Please design the piece that joins a mower's blade disc to its motor shaft. Datum: the shaft's end face, with up toward the motor.

The shaft is 8 mm with one flat, 7 mm across, and an M4 thread in its end. The plastic disc lies below the datum, 2.5 mm thick, with a 14.2 mm bore to centre on and three 4.4 mm holes on a 26 mm circle. Its M4 x 8 screws come from below and are undone whenever the disc is changed, so the threads must last. A seal housing round the shaft begins at 8.5 mm. Three fixed screw heads, 14 to 22 mm from the axis, reach down to 6.9 mm.

It turns at 3000 rpm with 0.2 N m at peak, and stops hard when a blade hits a root. If one blade is lost, the others pull 16 N to one side. Wet grass all summer. 40,000 a year.

Threads that are reopened shouldn't be in plastic, and at this volume a turned part wastes metal and time. I die-cast it in A380 aluminium and then only drill and tap three holes.

The D-shaped bore is cast, 7.5 mm long, with slight draft. The draft opens it by 0.1 mm a side toward the top, so the shaft's flat bears only on a narrow strip at the floor, which a hard blow can dent. Below it a 2.5 mm floor bears on the shaft's end, and one M4 screw through it holds the hub. Tightened to 1.5 N m, the screw presses with about 1500 / (0.2 × 4) = 1875 N, and friction at the shaft's end carries about 0.15 × 1875 × 3 = 840 N mm, four times the peak of 0.2 N m. The shock of a root may exceed that and reach the flat, so it must still be tried on cast hubs.

The same floor forms a 13.9 mm spigot, which centres the disc in its bore. The flange above is 3 mm thick and 35.6 mm across. It thickens to 6 mm at three bosses, so the M4 x 8 screws get 5.5 mm of thread behind the disc.

The top ends 7.5 mm above the datum, 1 mm short of the seal housing. The bosses pass 0.9 mm under the fixed screw heads.

The model, in FreeCAD:

```python
"""Disc hub. Z points up toward the motor; the shaft's end face, the brief's datum, lies at z = 9.5 (HUB_FOOT)."""

import math
import FreeCAD as App
import Part
from FreeCAD import Vector

DISC_DISH = 7
HUB_SCREW_R = 13
HUB_FOOT, HUB_FLANGE = DISC_DISH + 2.5, 6
CUP_FOOT = 23
SPINDLE_D = 8


def outline(corners):
    """A closed wire in the XZ plane through corners (r, z, radius)."""
    spots, runs = [Vector(c[0], 0, c[1]) for c in corners], []
    for i, (c, p) in enumerate(zip(corners, spots)):
        if len(c) < 3:
            runs.append([p])
            continue
        a = (spots[i - 1] - p).normalize()
        b = (spots[(i + 1) % len(spots)] - p).normalize()
        r, half = c[2], a.getAngle(b) / 2
        runs.append([p + a * (r / math.tan(half)), p + (a + b).normalize() * (r / math.sin(half) - r), p + b * (r / math.tan(half))])
    edges = []
    for run, after in zip(runs, runs[1:] + runs[:1]):
        if len(run) == 3:
            edges.append(Part.Arc(*run).toShape())
        edges.append(Part.LineSegment(run[-1], after[0]).toShape())
    return Part.Wire(edges)


def lean(height, draft):
    return abs(height) * math.tan(math.radians(draft))


def oblong(x, y, wide, long, z):
    """A closed rectangular wire centred on (x, y) at height z."""
    corners = [Vector(x + a * wide / 2, y + b * long / 2, z) for a, b in ((1, -1), (1, 1), (-1, 1), (-1, -1))]
    return Part.makePolygon(corners + corners[:1])


def peg(x, y, d, z0, z1, draft):
    """A round boss or core pin of diameter d at z0, drawn up to z1 with draft."""
    foot = Vector(x, y, z0)
    if draft:
        return Part.makeCone(d / 2, d / 2 - lean(z1 - z0, draft), z1 - z0, foot)
    return Part.makeCylinder(d / 2, z1 - z0, foot)


def d_shape(d, flat, z0, z1, draft=0):
    """A round bar with one flat, which faces +X."""
    size = d + 2 * lean(z1 - z0, draft)
    block = Part.makeLoft([oblong(flat, 0, d, d, z0), oblong(flat, 0, size, size, z1)], True, True)
    return peg(0, 0, d, z0, z1, draft).cut(block)


def spun(profile):
    """A solid of revolution about Z from corners (r, z, radius)."""
    return Part.Face(outline(profile)).revolve(Vector(0, 0, 0), Vector(0, 0, 1), 360)


tapped = True

hub = spun([(0, DISC_DISH), (6.85, DISC_DISH), (6.95, HUB_FOOT), (17.8, HUB_FOOT), (17.7, HUB_FOOT + 3), (7.3, HUB_FOOT + 3, 0.8), (7, HUB_FOOT + 7.5), (0, HUB_FOOT + 7.5)])
for i in range(3):
    angle = math.radians(120 * i)
    x, y = HUB_SCREW_R * math.cos(angle), HUB_SCREW_R * math.sin(angle)
    hub = hub.fuse(peg(x, y, 8.6, HUB_FOOT + 2, HUB_FOOT + HUB_FLANGE, 3))
    if tapped:
        hub = hub.cut(peg(x, y, 4, HUB_FOOT, HUB_FOOT + HUB_FLANGE, 0))
hub = hub.cut(d_shape(SPINDLE_D + 0.06, SPINDLE_D - 0.94, HUB_FOOT, CUP_FOOT, -0.75))
hub = hub.cut(peg(0, 0, 4.5, DISC_DISH, HUB_FOOT, 2))

result = hub.removeSplitter()
Part.show(result)
```
